Four M5 bolts hold the landing bow under a 35 kg drone. They come up from below through a nylon block in the belly, and nobody can reach in to hold nuts. This part receives them. Heights are from the bow's upper face.

- Bolts: on 52 mm across by 30 mm fore and aft, tips at 27 mm.
- Seat: two nylon pillars at 20 mm, each 17 to 35 mm from the middle across and 46 mm long. They are the floor of a recess of 70.2 × 46.2 mm, in which the plate is bonded.
- Ceiling: a battery tray at 29 mm.
- Load: if one foot touches first, with 440 N, it pulls two bolts with about 820 N each.
- The bow is taken off for transport or repair, so the threads are reused.
- Keep it light; it flies.
- Damp air, no direct rain.
- Quantity: 150 a year.

One plate with four threads replaces the nuts that nobody could hold, and it spreads the pull over the nylon. I laser-cut it from 6 mm 6061, then drill and tap it in a jig, since a laser-cut hole is too rough for a thread. Anodising protects it from damp.

M5 threads cut straight into the plate would be 1.2 diameters long. With about half of the thread's cylinder in shear, 820 N / 47 mm² is 17 MPa, so such a landing wouldn't strip them. Repeated use would wear them out, though: steel bolts wear bare aluminium at each refit, and a worn plate can't be got out from under the tray. So the four holes take M5 wire thread inserts, 5 mm long, fitted after anodising. Their tangs are broken off before the plate is bonded in, since the bolts pass right through. The inserts' outer thread is about 6 mm across, so over 5 mm it again puts 47 mm² of aluminium in shear, at the same 17 MPa. The plate's top lies at 26 mm, just under the bolts' tips, so each insert is engaged over its full length.

The outline is 70 × 46 mm, which leaves 9 and 8 mm from the bolt axes to the edges. The middle carries little, so a 34 × 26 mm window takes out about 14 g of 52 g.

The part in build123d (millimetres):

```python
"""Gear plate. Takes the bow's bolts in wire thread inserts."""

from build123d import *

GEAR_BOLTS = (52, 30)
GEAR_PLATE = (70, 46, 6)
WIRE_INSERT_D = 6  # outer thread of an M5 wire insert; the hole is drilled 5.2 and tapped for it
CUT = Mode.SUBTRACT


def about(middle, size):
    return middle - size / 2, middle + size / 2


def grid(size, middle=(0, 0)):
    return [(x, y) for x in about(middle[0], size[0]) for y in about(middle[1], size[1])]


def plate(face, thickness):
    """A flat piece, with its mid-plane at z = 0."""
    with BuildPart() as part:
        extrude(face, thickness / 2, both=True)
    return part.part


with BuildSketch() as backing:
    RectangleRounded(*GEAR_PLATE[:2], 4)
    RectangleRounded(34, 26, 6, mode=CUT)
    with Locations(grid(GEAR_BOLTS)):
        Circle(WIRE_INSERT_D / 2, mode=CUT)

result = plate(backing.sketch, GEAR_PLATE[2])
```
